- The robot's last piece: it joins the tool to the output ring of the last reducer.
- Datum: the ring's front face; z runs toward the tool, angles about the axis.
- Output ring: Ø86 outside, Ø64 bore; twelve M4 threads on a 77 mm circle, from 15° in steps of 30°. An O-ring in its face covers Ø67 to Ø70.
- Fixed ring at z = −1, with a seal out to Ø93 that needs shelter.
- Motor shaft: Ø25, ends at z = 4, 5,400 rpm. A 25 × 32 × 4 seal sits round it from z = 0.
- Cable tube: Ø19, turns with this part; the underside of its Ø26.6 × 1.5 head lies at z = 7.
- Tool: six M6 on an 80 mm circle, from 30° in steps of 60°; 6 mm dowel at 0°, 4 mm pins at 120° and 300°; face at z = 13 at most. A zero mark must be visible.
- Load: 20 kg, 170 N m peak torque; frequent tool changes.
- 400 a year.

Tools are changed often, so the M6 threads must last. Steel C45 gives them that, 11 mm deep right through the plate. The output ring shuts these holes from behind, so a tool's screw may go in 11 mm at most: a longer one butts on the ring and leaves the tool loose. The piece is round, so it is turned from bar, drilled and painted. Its seats, spigot, bores and threads are masked: the spigot has only 0.03 mm of play a side, less than a coat of paint.

A Ø63.94 spigot, 2 mm long, centres it in the output ring. Twelve M4 screws sink into Ø8 counterbores, so the tool lies flat. At about 6 kN each and friction of 0.15 they hold 12 × 6,000 × 0.15 × 0.0385 = 416 N m, against 170.

Both hole circles lie outside the O-ring, so grease can't reach the threads. The Ø96.85 rim reaches past the fixed seal and shelters it.

Inside, a Ø32 bore takes the shaft's seal. A lip starts 0.5 mm in front of the shaft's end; its Ø19.06 hole leaves a thin gap for bonding the tube. The tube's head sinks into a Ø27 recess, 4 mm deep. A notch in the rim at 180° marks zero.

CAD program (build123d, mm):

```python
"""Tool flange. Its z = 0 lies 36 mm behind the output ring's front face."""

import math
from dataclasses import dataclass, replace
from functools import cache
from build123d import *

PITCH = {2.5: 0.45, 3: 0.5, 4: 0.7, 5: 0.8, 6: 1, 8: 1.25, 9: 0.5, 10: 1.5}  # ISO 261; M9 is the tool socket's fine thread
TAP_DRILL = {2.5: 2.05, 3: 2.5, 4: 3.3, 5: 4.2, 6: 5, 8: 6.8, 9: 8.5, 10: 8.5}
CLEARANCE = {2.5: 2.7, 3: 3.4, 4: 4.5, 5: 5.5, 6: 6.6, 8: 9, 10: 11}  # ISO 273
COUNTERBORE = {3: 6, 4: 8, 5: 9.5, 6: 11, 8: 14, 10: 18}
LEAD_IN = 0.5
PILOT_PLAY, SPIGOT_PLAY = 0.06, 0.15  # within an actuator, and between an actuator and a link


def circle(d, count, start=0):
    """Points spaced evenly on a circle."""
    return [polar(d / 2, start + k * 360 / count) for k in range(count)]


def polar(radius, angle):
    return radius * math.cos(math.radians(angle)), radius * math.sin(math.radians(angle))


@dataclass(frozen=True, eq=False)
class Holes:
    """Like holes, sunk from a plane whose normal points out of the metal."""

    name: str
    plane: Plane
    points: list
    kind: str  # "drill", "sink" (with a flat floor), "ream" or "tap"
    d: float
    depth: float
    through: bool = False
    sunk: tuple = None  # counterbore: diameter, depth
    run_out: float = 1  # drilled beyond a blind reamed length

    @property
    def drilled(self):
        """The drill goes on past a blind thread or reamed length."""
        if self.through or self.kind in ("drill", "sink"):
            return self.depth
        return self.depth + (3 * PITCH[self.d] if self.kind == "tap" else self.run_out)


BEARING_WIDTH = 7  # ISO 15 series 618
SEAL_WIDTH, SEAL_HEIGHT = 4, 3.5
HUB_RISE, HUB_LAND = 3, 6  # hub above the web, land between the bearings
SEAL_STOP, SEAL_RELIEF = 1, 0.5  # the seal's shoulder in that land, and its distance from the rear bearing
YOKE_WALL = 3
YOKE_LIP = 1.5
SHIM = 1.5  # chosen to take up the rotor's end play, as the wave generator thrusts both ways
FLANGE_SPIGOT = 2  # centres the output flange in the circular spline
COLLAR_THICK = 5
BRAKE_PLATE, BRAKE_DISC = 2, 2
CAP_HEIGHT = 16
CAP_FLOOR = 2.5
GUARD_COLLAR = (4, 2)
LINER_WALL = 1.5
LINER_GUIDE, LINER_PLAY = 4.2, 0.4  # a lip in the output flange carries the liner's far end
LINER_GLAND = (2, 1.25)
CODE_HUB = 6
RING_SCREWS = 12


@dataclass(frozen=True)
class Actuator:
    name: str
    gear: int  # size of the reducer
    ratio: int
    motor_nm: float
    gear_nm: float
    brake_nm: float
    rated: float
    peak: float
    amps: float
    frame_d: float
    frame_l: float
    frame_edge: float
    gear_z: float
    web: float
    sleeve_d: float
    sleeve_l: float
    mount_pcd: float
    mount_m: float
    mount_grip: float  # metal of the frame under a mounting screw's head; 0 if the frame is tapped from behind
    mount_dowel: float
    ring_d: float
    ring_h: float
    ring_pcd: float
    ring_m: float
    pitch_d: float
    spline_d: float
    spline_h: float
    spline_pcd: float
    spline_m: float
    flange_d: float
    flange_t: float
    flange_hole: float
    link_pcd: float
    link_m: float
    link_dowel: float
    shaft_d: float
    shaft_bore: float
    liner_bore: float
    bearing_d: float
    stator_d: float
    stack: float
    winding: float
    stator_bore: float
    rotor_bore: float
    brake_l: float
    yoke_press: float  # the middle of H6/s5
    guard_h: float
    link_angles: tuple = (30, 90, 150, 210, 270, 330)
    dowel_angle: float = 0

    hub_top = property(lambda a: a.gear_z + HUB_RISE)
    hub_foot = property(lambda a: a.hub_top - 2 * BEARING_WIDTH - HUB_LAND)
    hub_d = property(lambda a: a.rotor_bore - 2 * YOKE_WALL - 2)
    seal_d = property(lambda a: a.shaft_d + 2 * SEAL_HEIGHT)
    seal_z = property(lambda a: a.hub_foot + BEARING_WIDTH + SEAL_RELIEF + SEAL_STOP)
    stack_top = property(lambda a: a.gear_z - a.web - 1 - a.winding)
    stack_foot = property(lambda a: a.stack_top - a.stack)
    collar_top = property(lambda a: a.hub_top + 1 + COLLAR_THICK)
    wave_pcd = property(lambda a: a.shaft_d + 10)
    yoke_d = property(lambda a: a.shaft_d - 1)
    yoke_end = property(lambda a: a.disc_z - 0.5)
    yoke_stop = property(lambda a: a.yoke_end + YOKE_LIP)
    tail_d = property(lambda a: a.shaft_d - 3)
    dust_d = property(lambda a: a.tail_d + 10)
    tail_z = property(lambda a: a.brake_z - 0.5 - CODE_HUB)
    yoke_seat = property(lambda a: a.hub_foot - SHIM)
    yoke_foot = property(lambda a: a.stack_foot - 3)
    liner_d = property(lambda a: a.liner_bore + 2 * LINER_WALL)
    disc_d = property(lambda a: 2 * a.socket_r - 14)
    race_z = property(lambda a: a.gear_z + 0.45 * a.ring_h)
    o_rings = property(lambda a: (a.ring_pcd - a.ring_m - 7, a.pitch_d + 4))
    drive_d = property(lambda a: a.shaft_d + 8)
    disc_z = property(lambda a: -a.sleeve_l - BRAKE_PLATE - BRAKE_DISC)
    brake_z = property(lambda a: -a.sleeve_l - a.brake_l)
    brake_pcd = property(lambda a: (a.sleeve_d + a.stator_d - 2) / 2)
    cap_d = property(lambda a: a.sleeve_d - 0.6)
    cap_z = property(lambda a: a.brake_z - CAP_HEIGHT)
    board_x = property(lambda a: a.shaft_d / 2 + 5)
    socket_r = property(lambda a: a.stator_d / 2 - 8)
    flange_z = property(lambda a: a.gear_z + a.spline_h)
    face_z = property(lambda a: a.flange_z + a.flange_t)
    nose_z = property(lambda a: a.flange_z + SEAL_WIDTH)
    guide_z = property(lambda a: a.nose_z + 0.5)
    gland_z = property(lambda a: a.cap_z + CAP_FLOOR + BUSH_LENGTH - LINER_GUIDE / 2 if a is TOOL else a.guide_z + LINER_GUIDE / 2)
    spline_bore = property(lambda a: a.pitch_d + 1)
    guard_d = property(lambda a: a.flange_hole + 1)
    dowel_at = property(lambda a: polar(a.link_pcd / 2, a.dowel_angle))
    link_screws = property(lambda a: [polar(a.link_pcd / 2, angle) for angle in a.link_angles])


SMALL = Actuator(
    "Small", gear=25, ratio=121, motor_nm=1.1, gear_nm=140, brake_nm=1.4, rated=86, peak=170, amps=2.5,
    frame_d=128, frame_l=15, frame_edge=0.5, gear_z=12, web=4, sleeve_d=100, sleeve_l=13,
    mount_pcd=120, mount_m=3, mount_grip=11.5, mount_dowel=3,
    ring_d=112, ring_h=23, ring_pcd=104, ring_m=3, pitch_d=63, spline_d=86, spline_h=24, spline_pcd=77, spline_m=4,
    flange_d=97, flange_t=11, flange_hole=27, link_pcd=80, link_m=6, link_dowel=6,
    shaft_d=25, shaft_bore=20, liner_bore=16, bearing_d=37,
    stator_d=85, stack=10, winding=4.5, stator_bore=63, rotor_bore=51, brake_l=13, yoke_press=0.033, guard_h=10)
TOOL = replace(SMALL, ratio=81, gear_nm=113, rated=62)  # the tool's axis turns at 400 degrees a second: 5400 rpm at the motor, which then induces 144 V
TOOL_PIN_D, TOOL_PIN_ANGLE = 4, 120
TOOL_NOTCH = (4, 7, 3)  # width, length, depth
TUBE_SEAT = 4
TUBE_BOND = 0.06
BUSH_LENGTH = 6


def profile(points, plane=Plane.XY):
    """A closed outline; a third number rounds that corner."""
    with BuildSketch(plane) as sketch:
        with BuildLine():
            Polyline(*[p[:2] for p in points], close=True)
        make_face()
        for u, v, radius in (p for p in points if len(p) == 3):
            fillet(sketch.vertices().sort_by_distance((u, v, 0))[0], radius)
    return sketch.sketch


def turn(points, mode=Mode.ADD):
    """Revolves an outline of radius and z."""
    revolve(profile(points, Plane.XZ), Axis.Z, mode=mode)


def ring(bore, d, z0, z1, mode=Mode.ADD):
    turn([(bore / 2, z0), (d / 2, z0), (d / 2, z1), (bore / 2, z1)], mode)


def chamfered(points):
    """An outline in which a third number chamfers that corner."""
    out = []
    for before, corner, after in zip(points[-1:] + points, points, points[1:] + points[:1]):
        if len(corner) == 2:
            out.append(corner)
            continue
        for other in (before, after):
            share = corner[2] / math.dist(corner[:2], other[:2])
            out.append((corner[0] + (other[0] - corner[0]) * share, corner[1] + (other[1] - corner[1]) * share))
    return out


def posts(plane, points, d, height, mode=Mode.ADD):
    """Round bosses or bores from a plane."""
    with BuildSketch(plane) as sketch:
        with Locations(*points):
            Circle(d / 2)
    extrude(sketch.sketch, height, dir=plane.z_dir, mode=mode)


def drill(*patterns):
    for holes in patterns:
        posts(holes.plane, holes.points, holes.d, -holes.depth, Mode.SUBTRACT)
        if holes.drilled > holes.depth:
            posts(holes.plane, holes.points, TAP_DRILL[holes.d] if holes.kind == "tap" else holes.d - 0.2, -holes.drilled, Mode.SUBTRACT)
        if holes.sunk:
            posts(holes.plane, holes.points, holes.sunk[0], -holes.sunk[1], Mode.SUBTRACT)


def above(z):
    return Plane.XY.offset(z)


def sunk(m):
    return COUNTERBORE[m], m + 0.5


def flange_outline(a):
    r, hole, guide, seal = (a.flange_d - SPIGOT_PLAY) / 2, a.flange_hole / 2, (a.liner_d + LINER_PLAY) / 2, a.seal_d / 2
    spigot, foot, lip = (a.spline_bore - PILOT_PLAY) / 2, a.flange_z - FLANGE_SPIGOT, a.guide_z + LINER_GUIDE
    recess, floor = a.guard_d / 2 + GUARD_COLLAR[0] + 0.1, a.face_z - GUARD_COLLAR[1]
    mouth = [(recess, a.face_z, 0.3), (recess, floor), (hole, floor)]
    if a is TOOL:  # the seat for its tube
        mouth, guide, lip = [(hole, a.face_z, LEAD_IN)], (a.liner_d + TUBE_BOND) / 2, a.face_z - TUBE_SEAT
    return [(spigot, foot, 0.3), (spigot, a.flange_z), (r, a.flange_z, LEAD_IN), (r, a.face_z, LEAD_IN), *mouth, (hole, lip), (guide, lip, 0.3),
            (guide, a.guide_z, LEAD_IN), (hole, a.guide_z), (hole, a.nose_z), (seal, a.nose_z), (seal, foot, LEAD_IN)]


def gland(a):
    """The groove for the O-ring round the liner: diameter, from and to."""
    width, depth = LINER_GLAND
    return a.liner_d + 2 * depth, a.gland_z - width / 2, a.gland_z + width / 2


def flange_holes(a):
    face = above(a.face_z)
    holes = [
        Holes("reducer screws", face, circle(a.spline_pcd, RING_SCREWS, 15), "drill", CLEARANCE[a.spline_m], a.flange_t, True, sunk(a.spline_m)),
        Holes("link screws", face, a.link_screws, "tap", a.link_m, a.flange_t, True),  # outside the O-ring
        Holes("dowel", face, [a.dowel_at], "ream", a.link_dowel, a.link_dowel)]
    return holes + ([Holes("tool pins", face, circle(a.link_pcd, 2, TOOL_PIN_ANGLE), "ream", TOOL_PIN_D, 6)] if a is TOOL else [])


@cache
def make_flange(a):
    with BuildPart() as flange:
        turn(chamfered(flange_outline(a)))
        drill(*flange_holes(a))
        if a is TOOL:  # zero mark in the rim
            width, length, depth = TOOL_NOTCH
            with BuildSketch(above(a.face_z)):
                with Locations((-a.flange_d / 2, 0)):
                    SlotOverall(2 * length, width)
            extrude(amount=-depth, mode=Mode.SUBTRACT)
        else:
            ring(a.liner_d, *gland(a), Mode.SUBTRACT)
    return flange.part


result = make_flange(TOOL)
```
